- Closes the connector chamber at the rear of a motor that is hosed down, to IP65, and comes off for service.
- Datum: the housing's flat rear face, on the motor's axis; y up.
- Housing: 60.6 mm across, square above, with recessed lower corners.
- Chamber mouth: from -26.8 to 24.5 mm in y and ±26.8 mm in x, with its upper corners cut off by 5 mm and its lower corners drawn in.
- Four M2.5 threads in the housing, at (±26.2, 26.2) and (±16, -26.2).
- Inside, leads almost touch the datum face, away from the mouth's edge.
- Up to 15 mm of room behind the housing.
- Loads: water jets and knocks in transport. -20 to 50 °C ambient.
- 5,000 a year.

The seal needs an even squeeze all round the mouth, so the cover has to be stiff and the O-ring has to lie inside the screws. A 3 mm plate in A380, die-cast to size, gives both, with groove and countersinks straight from the die.

The groove is 2 mm wide and 1.15 mm deep. A 1.5 mm cord is pressed by 0.35 mm, or 23%, when the cover meets the housing, so the metal faces set the squeeze and not the screws' torque.

A lip 1.5 mm deep enters the mouth with 0.25 mm of play and guides the cover on; the countersunk screws, with 0.15 mm of play in their holes, then centre it. It follows the edge only, and the middle stays flat for the leads. Countersunk M2.5 screws lie flush, with nothing to catch in transport. The outer edge is rounded to 1.5 mm.

The model, in build123d:

```python
"""Rear cover."""

import math
from build123d import *

FRAME = 60
RECESS = 19.8  # from the axis to the walls of the corner recesses
LOBE_R = 3.3
ROOT_R = 3.5  # in the inner corners of the recesses
OUTER_DRAFT = 0.55
REAR_L = 32.5
CHAMBER_HALF = 26.8
CHAMBER_TOP = 24.5
COVER_T, COVER_R, COVER_DRAFT = 3, 1.5, 2
LIP_H, LIP_W, LIP_PLAY, LIP_DRAFT = 1.5, 1.7, 0.25, 8
COVER_GROOVE_W = 2
COVER_GROOVE_DEEP = 1.15
COVER_SCREWS_AT = [(side * x, y) for side in (1, -1) for x, y in ((26.2, 26.2), (16, -26.2))]
COVER_HOLE_D = 2.8
COVER_HEAD_D = 5.6
COVER_SINK = 0.1
REAR_HALF = FRAME / 2 + REAR_L * math.tan(math.radians(OUTER_DRAFT))  # half the housing's width at its rear face; it widens by its draft from front to rear


def mirrored(corners):
    """The corners of a right half, followed by those of its left half."""
    return corners + [(-x, y, r) for x, y, r in reversed(corners)]


def outline(corners):
    """A sketch through corners (x, y, radius)."""
    with BuildSketch() as sketch:
        Polygon(*[c[:2] for c in corners], align=None)
        for radius in sorted({c[2] for c in corners} - {0}):
            fillet([v for v in sketch.vertices() if any(r == radius and math.hypot(v.X - x, v.Y - y) < 1e-4 for x, y, r in corners)], radius)
    return sketch.sketch


def housing_corners(half, lobe_r, root_r):
    """The rear end: recessed below, square above."""
    wall = RECESS + half - FRAME / 2
    return mirrored([(wall, -half, lobe_r), (wall, -wall, root_r), (half, -wall, lobe_r), (half, half, lobe_r)])


def chamber(grow=0):
    """The mouth of the connector chamber, which passes inside the cover's screws."""
    corners = mirrored([(11, -CHAMBER_HALF, 3), (12.6, -23.4, 4), (CHAMBER_HALF, -12.7, 3), (CHAMBER_HALF, 19.5, 3), (21.8, CHAMBER_TOP, 3)])
    with BuildSketch() as mouth:
        add(outline(corners))
        if grow:
            offset(amount=grow)
    return mouth.sketch


with BuildPart() as cover:
    extrude(outline(housing_corners(REAR_HALF, LOBE_R, ROOT_R)), COVER_T, taper=COVER_DRAFT)
    fillet(cover.faces().sort_by(Axis.Z)[-1].edges(), COVER_R)
    extrude(chamber(COVER_GROOVE_W - LIP_PLAY), COVER_GROOVE_DEEP, taper=COVER_DRAFT, mode=Mode.SUBTRACT)  # O-ring groove
    extrude(chamber(-LIP_PLAY), COVER_GROOVE_DEEP, taper=-COVER_DRAFT)
    extrude(chamber(-LIP_PLAY), -LIP_H, taper=LIP_DRAFT)  # the lip guides the cover into the chamber
    extrude(Pos(0, 0, -LIP_H) * chamber(-LIP_PLAY - LIP_W), LIP_H, taper=LIP_DRAFT, mode=Mode.SUBTRACT)
    with Locations(*[(x, y, COVER_T) for x, y in COVER_SCREWS_AT]):
        CounterSinkHole(COVER_HOLE_D / 2, COVER_HEAD_D / 2 + COVER_SINK, counter_sink_angle=90)

result = cover.part
```
